Job: close the clamp that holds a hub motor's fixed shaft on its suspension arm, and end the arm's downward travel.

Datum: the top face of the clamp's lower block, above the shaft's centre. That face is 36 mm wide and 50 mm long. Four M6 screws come up through it at ±9 mm across and ±16 mm along, and stand 12.5 mm proud. The arm pivots 88 mm ahead of the datum and 60 mm below it, and droops 7.5°. At full droop the cap must land on a rubber buffer on the base plate, 20 mm across, centred 45.8 mm ahead, its top 6 mm below the datum when the arm is level. A coil spring of 36 mm outside diameter stands on the arm, 48 mm behind the datum and with its foot 32.5 mm below it, and must never be touched. Its foot moves and tilts with the arm; its top stays with the frame.

When the robot is lifted, spring and wheel press the cap on the buffer with about 230 N. Dry indoor use; 2,000 a year, two a robot.

One straight block can do both jobs, so this is a length of 36 × 15 mm aluminium flat bar, sawn, drilled and tapped in a jig. The bar's width matches the clamp face and needs no milling.

Thickness comes from the threads: the screws engage 12.5 mm, about two diameters, which suits aluminium. Bending is minor. 230 N acting 29 mm ahead of the front screws gives 6.7 N m, under 10 MPa across the two holes.

The front end runs on to 64 mm as a nose. As the arm droops, the nose also moves back by about 8 mm, and at that length it still covers the whole buffer. The rear end is flush with the clamp face at the bottom and sawn at 10°, so that its top edge leans away from the spring, towards which it tips at full droop. The four tapped holes go right through. Tumbling breaks the sawn edges.

The part in CadQuery (millimetres):

```python
"""Shaft cap. The clamp screws draw it down on the seat; its nose reaches over the pan, and ends the arm's droop."""

import math
import cadquery as cq

ARM_W = 36
SEAT_L = 50
CAP_T, CAP_FRONT = 15, 64
CAP_MITRE = 10  # the cap's rear end leans away from the spring, which it nears at full droop
CLAMP_SCREWS = [(x, y) for x in (9, -9) for y in (16, -16)]

rear, lean = -SEAT_L / 2, CAP_T * math.tan(math.radians(CAP_MITRE))
cap = (
    cq.Workplane("YZ")
    .polyline([(rear, 0), (CAP_FRONT, 0), (CAP_FRONT, CAP_T), (rear + lean, CAP_T)])
    .close()
    .extrude(ARM_W / 2, both=True)
    .copyWorkplane(cq.Workplane("XY"))
    .pushPoints(CLAMP_SCREWS)
    .circle(6 / 2)
    .cutThruAll()
)

result = cap
```
